When a carrier is lifted, one sliding piece must drop and bar 13 steel frames, each 1.5 mm thick. When it is set down, a pin pushes the piece up again.

Heights are from the carrier's floor, depths from the wall's outer face, in mm. It slides in a channel 38 wide, back at depth 3.4, bottom at 19.9, corner radius 3. Frames rest at 32.5 and every 10 above, guided at depth 6.2 on ribs reaching 14.4. Each slot narrows to 5.1 beside the channel. Stroke is 5.5 down, plus 0.5 spare up; the port may hold it 0.3 low.

The M3 push pin is at depth 6.6, mid-channel. Across the top slot a keeper leaves an opening 15 wide, centred 12.8 rearward, roof at 162.9. A cover lies at 167. Seated rims, 400 across, are centred 101.9 behind the channel's middle at depth 196.9.

Tipped frames push with 56 N in total. Washed, ungreased; 1,200 a year.

Steel frames strike this piece and its own weight helps it fall, so I mill it from 303 stainless bar, tumbled and passivated. It weighs about 0.26 kg.

Each tooth is 4.5 high. Raised, it stands 0.1 under the next rest level and leaves 5.4 for a frame, or 5.1 on the port. Dropped, it starts 0.1 below the frame's rest and leaves 0.7 under the 5.1 gate, less than a frame's thickness.

The body is 37.6 wide, 0.2 clear each side. Its 2.5 mm spine lies 0.1 behind the slot floors, with edges falling 0.3, so frames do not catch. The teeth clear seated rims by 0.9, and a 30 degree chamfer round each tip helps it slip past a rim it touches.

The top tooth is only 12 wide, to pass the keeper's opening. A 7 mm foot holds the M3 thread and lands on the channel's bottom; its 4 mm corners clear the channel's radius.

The model, in build123d:

```python
"""Latch comb. Its foot takes the push pin; each tooth drops into the slot below it.

The origin is mid-channel, at the foot's underside and the spine's back: height 25.4 when raised, depth 3.6.
x points into the carrier, y to its rear, z up.
"""

from math import radians, tan
from build123d import *

SLOTS, PITCH, FIRST = 13, 10, 32.5
PLAY = 0.2
M3 = 3
WALL = 6.2
RAIL_T = 10.5
RIB_TIP = 14.4
REBATE = 2.7
PIN_X = (REBATE + RAIL_T) / 2  # the push pin's depth from the wall's outer face
CHANNEL_W = 38
TOOTH_H, TOOTH_UNDER, TOOTH_R = 4.5, 0.1, 1.2
LEAD_W, LEAD_ANGLE = 0.9, 30  # chamfer round each tip: it slips past a rim that it touches
LEAD_H = LEAD_W * tan(radians(LEAD_ANGLE))
FOOT_H, FOOT_R, FOOT_CORE_D, TOP_TOOTH_W, COMB_TOP = 7, 4, 2.5, 12, 166.2
SPINE_T = 2.5
SPINE_UNDER = 0.1
CROWN = 0.3
CROWN_L = 6
COMB_X, COMB_Z = WALL - SPINE_UNDER - SPINE_T, FIRST - TOOTH_UNDER - FOOT_H
COMB_W, COMB_T, COMB_L = CHANNEL_W - 2 * PLAY, RIB_TIP - COMB_X, COMB_TOP - COMB_Z
TEETH = [FOOT_H + (i + 1) * PITCH - TOOTH_H / 2 for i in range(SLOTS)]
TOP_TOOTH_Y = (COMB_W - TOP_TOOTH_W) / 2
RUN_OUT = 1.5
COMB_FOOT = [(COMB_W / 2, 0, FOOT_R), (COMB_W / 2, FOOT_H, TOOTH_R), (-COMB_W / 2, FOOT_H, TOOTH_R), (-COMB_W / 2, 0, FOOT_R)]


def outline(corners):
    """A polygon with rounded corners."""
    with BuildSketch() as shape:
        Polygon(*[c[:2] for c in corners], align=None)
        for x, y, *r in corners:
            if any(r):
                fillet(shape.vertices().sort_by_distance((x, y, 0))[0], r[0])
    return shape.sketch


with BuildPart() as comb:
    with Locations((0, 0, COMB_L)):
        Box(SPINE_T, COMB_W, COMB_L - FOOT_R, align=(Align.MIN, Align.CENTER, Align.MAX))
    face = comb.faces().sort_by(Axis.X)[-1]
    chamfer(face.edges().filter_by(Axis.Z), CROWN_L, CROWN, reference=face)
    with BuildSketch(Plane.YZ):
        with Locations(*[(0, z) for z in TEETH[:-1]]):
            RectangleRounded(COMB_W, TOOTH_H, TOOTH_R)
        with Locations((TOP_TOOTH_Y, TEETH[-1])):
            RectangleRounded(TOP_TOOTH_W, TOOTH_H, TOOTH_R)
    extrude(amount=COMB_T)
    for tip in comb.faces().group_by(Axis.X)[-1]:
        chamfer(tip.edges(), LEAD_W, LEAD_H, reference=tip)
    with BuildSketch(Plane.YZ):
        add(outline(COMB_FOOT))
    extrude(amount=COMB_T)
    with Locations((PIN_X - COMB_X, 0, 0)):
        Hole(M3 / 2, FOOT_H - RUN_OUT)
        Hole(FOOT_CORE_D / 2, FOOT_H)

result = comb.part
```
